A liquid pump hangs under a drone's body, with its motor upward. This part carries the pump from the body and shields the motor from spray and knocks.

Heights are from the pump's shoulder, on the pump's vertical axis:
- Above the shoulder the pump has a flange of 71.2 mm diameter up to 14, with four M3 threads at height 7, at 45 degrees to fore and aft. Its 60 mm can then rises to 74. The head below the shoulder is 74 mm across.
- The body's belly is at 89.3. Leads come down through it on the axis.
- Two mounting blocks, fore and aft, have flat faces 76 mm apart, each with 3.4 mm cross holes at 66.3 and 80.3.
- Nuts 4 mm high must fit beside the can.
- The pump weighs 0.63 kg, and landings reach 3 g.
- 50 a year.

The load is under 20 N, so the room inside decides the section. Between the blocks fits a 76 mm tube. With a 2 mm wall its 72 mm bore clears the pump's flange by 0.4 mm all round. It also leaves 6 mm beside the can, enough for a 4 mm nut.

I saw it from a ribbed 6063-T6 extrusion, 88.8 mm long, so it stops 0.5 mm below the belly and the blocks alone take the load. Four small ribs run down the outside. A year's parts need only about 4.4 m of section, so a die for it would be hard to justify, and one batch has to last for years.

Eight 3.4 mm holes are drilled in a jig: four near the lower end for the pump, and two on each side for the blocks. The nuts bear on the round inner wall by their edges, which is acceptable at this load. The column is left bare.

The model, in FreeCAD:

```python
"""Column."""

import math
import FreeCAD as App
import Part
from FreeCAD import Vector

ARM_Z = 582  # arm axes above the ground
M3_CLEAR = 3.4
SIDES = (1, -1)
X = Vector(1, 0, 0)
Z = Vector(0, 0, 1)
FRAME_GAP = 48  # between the frame plates
PLATE_T = 2.28
FLOOR_Z = ARM_Z - FRAME_GAP / 2
UNDER_Z = FLOOR_Z - PLATE_T
SHELL_STANDOFF = 15
SHELL_WALL = 1.4
BELLY_Z = UNDER_Z - SHELL_STANDOFF - SHELL_WALL
COLUMN_D = 76
COLUMN_WALL = 2
COLUMN_FROM = 450
COLUMN_RIB_X, COLUMN_RIB_D = 14, 3.6
COLUMN_L = BELLY_Z - 0.5 - COLUMN_FROM
CHEEK_BOLT_Z = (-9, -23)
PUMP_SCREW_Z = 7
PUMP_SCREW_ANGLES = (45, 135, 225, 315)


def hole(at, along, d, depth):
    """A drilled hole: where it starts, which way it runs, its diameter and its full-diameter depth."""
    return Part.makeCylinder(d / 2, depth, at, along)


def circle_of(pcd, angles=(45, 135, 225, 315)):
    return [(pcd / 2 * math.cos(math.radians(a)), pcd / 2 * math.sin(math.radians(a))) for a in angles]


RADIAL = [Vector(x, y, 0) for x, y in circle_of(2, PUMP_SCREW_ANGLES)]
COLUMN_HOLES = [*(hole(r * (COLUMN_D / 2) + Z * PUMP_SCREW_Z, r * -1, M3_CLEAR, 3) for r in RADIAL),
                *(hole(Vector(s * COLUMN_D / 2, 0, BELLY_Z + z - COLUMN_FROM), X * -s, M3_CLEAR, 3) for s in SIDES for z in CHEEK_BOLT_Z)]


def column_body():
    rib_y = math.sqrt(COLUMN_D ** 2 / 4 - COLUMN_RIB_X ** 2)
    ribs = [Part.makeCylinder(COLUMN_RIB_D / 2, COLUMN_L, Vector(sx * COLUMN_RIB_X, sy * rib_y, 0))
            for sx in SIDES for sy in SIDES]
    outer = Part.makeCylinder(COLUMN_D / 2, COLUMN_L).multiFuse(ribs).removeSplitter()
    return outer.cut(Part.makeCylinder(COLUMN_D / 2 - COLUMN_WALL, COLUMN_L))


result = column_body().cut(COLUMN_HOLES)
Part.show(result)
```
